We need the front and sides of the right upper arm's cover, painted, 100 a year. It has to come off forward with the arm in place. A separate lid closes the back from y = 20.

Zero is where the elbow axis crosses the arm's centre line, with x sideways, y back and z up. The upper drive is 44 mm square; its front face, y = -22, has four tapped M2.5 holes at x = ±14.5, z = 48 and 73. Metal cheeks run down both sides to the elbow, and reach x = ±27.4 with their screw heads. The forearm's drive turns between them and bends forward by 115 degrees, so the front must be open below z = 33. The shoulder's cover ends at z = 84.

On the body side the hip swings past the hanging arm: keep everything there above z = -6. Only knocks load it.

I make it a half sleeve with two cheeks. Down to z = 35 it wraps front and sides as a rounded square, 63 to 64 mm wide, which clears the screw heads inside a 1.8 mm wall. Below that only the cheeks go on, within 20 mm of the arm's middle plane, so the forearm can fold forward between them.

The outer cheek ends 19 mm below the elbow axis and hides the joint. The one toward the body stops at 4 mm below, rounded off, to let the hip pass.

Four bosses of 8 mm bridge the gap to the drive's front face. The lower two take sunk screws; the upper two only rest on the drive and keep the cover from rocking. The rear edge leaves 0.3 mm to the lid. Its curved skin and inner bosses would need a mould otherwise, so it is sintered in PA12.

CAD program (FreeCAD, mm):

```python
"""Right arm cover. The cheek toward the body is shorter, so that the hanging arm passes the hip.

Here z = 0 lies 110 mm above the elbow axis, so the brief's z is this z + 110; +x points toward the body.
"""

import math
import FreeCAD as App
import Part
from FreeCAD import Vector


def polar(r, angle):
    return r * math.cos(math.radians(angle)), r * math.sin(math.radians(angle))


FRONT = Vector(0, -1, 0)
CLEAR = 2.9  # ISO 273 medium
SINK = 5.2  # counterbores

# The yaw module
SIDE = 44
MOUNT = 14.5  # side holes, from the middle of each flank
ROWS = (7 + 4, 32 + 4)  # side holes, behind the output face

LINK_T = 4
ARM_YAW_Z = -SIDE / 2 - LINK_T
WALL, SEAM = 1.8, 0.3
ARM_SEAM_Y = 20
COVER_BOSS_D = 8
ARM_COVER = ((-130, 31, -26, 27, 5, 5), (-99, 31.5, -26.5, 28, 4.6, 4.6), (-59, 32, -27, 31, 4.3, 4.3), (-27, 31.5, -26.5, 31, 4.3, 4.3))
ELBOW_WINDOW_Z, INNER_CHEEK_Z = -75, -114


def rod(place, d, length):
    """A cylinder from place toward the front."""
    return Part.makeCylinder(d / 2, length, place, FRONT)


def edges_at(shape, *middles):
    """The edges of shape whose middles are given."""
    return [e for e in shape.Edges if any(e.CenterOfMass.isEqual(m, 1e-3) for m in middles)]


def even(rows, count):
    """Rows at even steps, on curves through the given ones that never overshoot them."""
    steps = [math.hypot(b[0] - a[0], max(abs(v - u) for u, v in zip(a[1:4], b[1:4]))) for a, b in zip(rows, rows[1:])]
    rates = [[(v - u) / h for u, v in zip(a, b)] for a, b, h in zip(rows, rows[1:], steps)]
    slopes = [rates[0], *([2 * p * q / (p + q) if p * q > 0 else 0 for p, q in zip(a, b)] for a, b in zip(rates, rates[1:])), rates[-1]]
    for i in range(count):
        s, k = i * sum(steps) / (count - 1), 0
        while k < len(steps) - 1 and s > steps[k]:
            s, k = s - steps[k], k + 1
        t, h = s / steps[k], steps[k]
        yield [(1 + 2 * t) * (1 - t) ** 2 * a + t * (1 - t) ** 2 * h * p + t * t * (3 - 2 * t) * b + t * t * (t - 1) * h * q
               for a, b, p, q in zip(rows[k], rows[k + 1], slopes[k], slopes[k + 1])]


def section(z, half, front, back, n_front, n_back, count=32):
    """A closed outline at z; n is 2 for an ellipse and 8 for nearly square."""
    points = []
    for k in range(count):
        c, s = polar(1, (k + 0.5) * 360 / count + 90)
        n = n_back if s > 0 else n_front
        r = (abs(c) ** n + abs(s) ** n) ** (-1 / n)
        points.append(Vector(half * r * c, (front + back) / 2 + (back - front) / 2 * r * s, z))
    curve = Part.BSplineCurve()
    curve.interpolate(Points=points, PeriodicFlag=True, Parameters=[float(k) for k in range(count + 1)])
    return Part.Wire([curve.toShape()])


def skin(rows, wall=0, ends=(0, 0)):
    """The smooth solid through rows, or with wall the room inside it; ends shifts its bottom and top inward."""
    inner = []
    for k, (z, half, front, back, *n) in enumerate(rows):
        a, b = rows[max(k - 1, 0)], rows[min(k + 1, len(rows) - 1)]
        dx, df, db = (wall * min(math.hypot(1, (b[i] - a[i]) / (b[0] - a[0])), 3) for i in (1, 2, 3))
        lift = ends[0] * (k == 0) - ends[1] * (k == len(rows) - 1)
        inner.append((z + lift, half - dx, front + df, back - db, *n))
    return Part.makeLoft([section(*row) for row in even(inner, 2 * len(rows))], True, False, False, 8)


bottom = ARM_COVER[0][0]
mounts = [Vector(x, -SIDE / 2, ARM_YAW_Z - row) for row in ROWS for x in (-MOUNT, MOUNT)]

# The room leaves the bosses standing on the wall
room = skin(ARM_COVER, WALL, (-1, -1)).cut([rod(p, COVER_BOSS_D, 12) for p in mounts])
cover = skin(ARM_COVER).cut(room)

# Side view; the cheeks run down beside the elbow module
half = ((17, bottom + 1), (ARM_SEAM_Y, ELBOW_WINDOW_Z), (40, ELBOW_WINDOW_Z), (40, 0))
outline = [*half, *[(-y, z) for y, z in half[::-1]], half[0]]
side = Part.Face(Part.makePolygon([Vector(-50, y, z) for y, z in outline])).extrude(Vector(100, 0, 0))
side = side.makeFillet(14, edges_at(side, Vector(0, -17, bottom + 1), Vector(0, 17, bottom + 1)))
side = side.makeFillet(4, edges_at(side, Vector(0, -ARM_SEAM_Y, ELBOW_WINDOW_Z)))
cover = cover.common(side)

# The cover takes the lower two holes of the yaw module's front
grip = 3
for p in mounts[2:]:
    cover = cover.cut(rod(p, CLEAR, grip).fuse(rod(p + FRONT * grip, SINK, 10)))

# Seam to the lid
seam_y = ARM_SEAM_Y - SEAM
cover = cover.cut(Part.makeBox(100, 50 - seam_y, 140, Vector(-50, seam_y, -140)))

# Shorter cheek toward the body
cheek = Part.makeBox(50, 38, 60, Vector(0, -19, INNER_CHEEK_Z))
cheek = cheek.makeFillet(14, edges_at(cheek, Vector(25, -19, INNER_CHEEK_Z), Vector(25, 19, INNER_CHEEK_Z)))
below = Part.makeBox(50, 60, 2 * (INNER_CHEEK_Z - bottom), Vector(0, -30, bottom))
cover = cover.cut(below.cut(cheek))

result = cover
Part.show(result)
```
